This foot joins the left load boom to the shoulder plate of a carrying frame. Datum is the centre of the boom's rear bolt.

- **Boom:** 26 wide, 28 high, climbing forward at 13°. Its rear end is a fork with a 10.2 gap that reaches 35 ahead of the datum. Cross holes of 6.1 lie at 0 and 22 along it.
- **Plate:** its rear face lies 34 ahead of the datum, measured square to it. In plan the boom points 15° outward from square to the plate. Its top edge is 33 below the datum. Holes of 6.6 lie 42 and 66 below, in the boom's mid-plane.

A 200 N load hangs 243 ahead of the datum. The whole group leans 20° outward, so 188 N acts in the boom's plane and 66 N sideways. Used outdoors. We need 20 a year of this hand.

The load turns the boom about its bolts: 188 N x 222 mm / 22 mm puts about 2 kN on each. A 10 mm tongue fills the fork and bears that at roughly 35 MPa.

Below the boom the foot widens to 26 mm, flush with it, and stops 1 mm short of its underside, so that only the tongue locates it. The seat is cut at the plate's 15°. The load presses the seat's top edge into the plate and pulls on the lower screw, 31 mm below that edge, with about 1.2 kN, to which the sideways load adds some 0.5 kN. Both M6 threads are therefore 13 mm deep in the foot itself, and the screws come from the front.

The back slopes from the seat up to the tongue, which braces it. I mill it from 7075-T6: outline and tongue from both sides, then the angled seat and its threads from the front.

The part in build123d (millimetres):

```python
"""Boom foot left."""

import math
from build123d import *

PITCH = {2.5: 0.45, 3: 0.5, 4: 0.7, 5: 0.8, 6: 1, 8: 1.25}
SPINE_Y = 98
BOOM_ROOT = (91, 132, 1655)
BOOM_SPLAY = 15
BOOM_W, BOOM_H, TONGUE = 26, 28, 10
BOOM_RISE = 13
BOOM_BOLTS = (0, 22)
FOOT_SCREW_B = (-42, -66)
SHOULDER_B = -33  # the plate's top edge
X = Vector(1, 0, 0)
CUT = Mode.SUBTRACT


def side(x):
    """Sketch plane (y, z) that extrudes outward."""
    return Plane.YZ.offset(x)


def polar(r, degrees):
    return r * math.cos(math.radians(degrees)), r * math.sin(math.radians(degrees))


def spun(a, b, degrees):
    c, s = polar(1, degrees)
    return a * c - b * s, a * s + b * c


def rounded(*corners):
    """A polygon; a third number at a corner is its radius."""
    points = [Vector(c[0], c[1]) for c in corners]
    if sum(a.cross(b).Z for a, b in zip(points, points[1:] + points[:1])) < 0:
        return rounded(*corners[::-1])
    edges, ends = [], []
    for before, at, after, corner in zip(points[-1:] + points, points, points[1:] + points[:1], corners):
        a, b = (before - at).normalized(), (after - at).normalized()
        radius, half = corner[2] if len(corner) > 2 else 0, math.acos(a.dot(b)) / 2
        ends.append((at + a * (radius / math.tan(half)), at + b * (radius / math.tan(half))))
        if radius:
            edges.append(Edge.make_three_point_arc(ends[-1][0], at + (a + b).normalized() * (radius / math.sin(half) - radius), ends[-1][1]))
    lines = [Edge.make_line(p[1], q[0]) for p, q in zip(ends, ends[1:] + ends[:1]) if (p[1] - q[0]).length > 1e-6]
    face = Face(Wire(lines + edges))
    return face if face.normal_at().Z > 0 else -face


def half_section(*points):
    """Half of a turned shape: (radius, z), with an optional corner radius."""
    return Plane.XZ * rounded(*points)


def holes(points, way, section):
    tool = Solid.revolve(half_section(*section), 360, Axis.Z)
    add([Plane(p, z_dir=way) * tool for p in points], mode=CUT)


def drill(points, way, d, depth, point=False):
    holes(points, way, [(0, 0), (d / 2, 0), (d / 2, depth), (0, depth + point * 0.3 * d)])


def tap(points, way, d, depth, pitch=None):
    """A blind thread, with the tap drill's hole running on under it."""
    pitch = pitch or PITCH[d]
    core, deep = (d - pitch) / 2, depth + 2.5 * pitch
    holes(points, way, [(0, 0), (d / 2, 0), (d / 2, depth), (core, depth), (core, deep), (0, deep)])


def on_boom(s, up=0):
    """(y, z) at s along the boom from its root bolt."""
    return spun(-s, up, -BOOM_RISE)


under, reach = -BOOM_H / 2 - 1, BOOM_ROOT[1] - SPINE_Y
with BuildPart() as foot:
    with BuildSketch(side(-BOOM_W / 2)):
        add(rounded((-45, -74), (-16, -74, 10), (14, -34, 20), on_boom(-12, under), on_boom(18, under), (-26, SHOULDER_B - 2, 6), (-45, SHOULDER_B - 2)))
    extrude(amount=BOOM_W)
    with BuildSketch(side(-TONGUE / 2)):
        add(rounded(on_boom(-12, under - 2), (*on_boom(-12, 12), 11), (*on_boom(30, 12), 6), (*on_boom(30, under + 4), 3), on_boom(18, under - 2)))
    extrude(amount=TONGUE)
    seat = Plane(Vector(*polar(-reach, 90 - BOOM_SPLAY)), z_dir=Vector(*polar(1, 90 - BOOM_SPLAY)))  # lies on the plate's rear face
    split(bisect_by=seat)
    drill([(-TONGUE / 2, *on_boom(s)) for s in BOOM_BOLTS], X, 6.1, TONGUE)
    tap([(0, -reach / math.cos(math.radians(BOOM_SPLAY)), b) for b in FOOT_SCREW_B], seat.z_dir, 6, 13)

result = foot.part
```
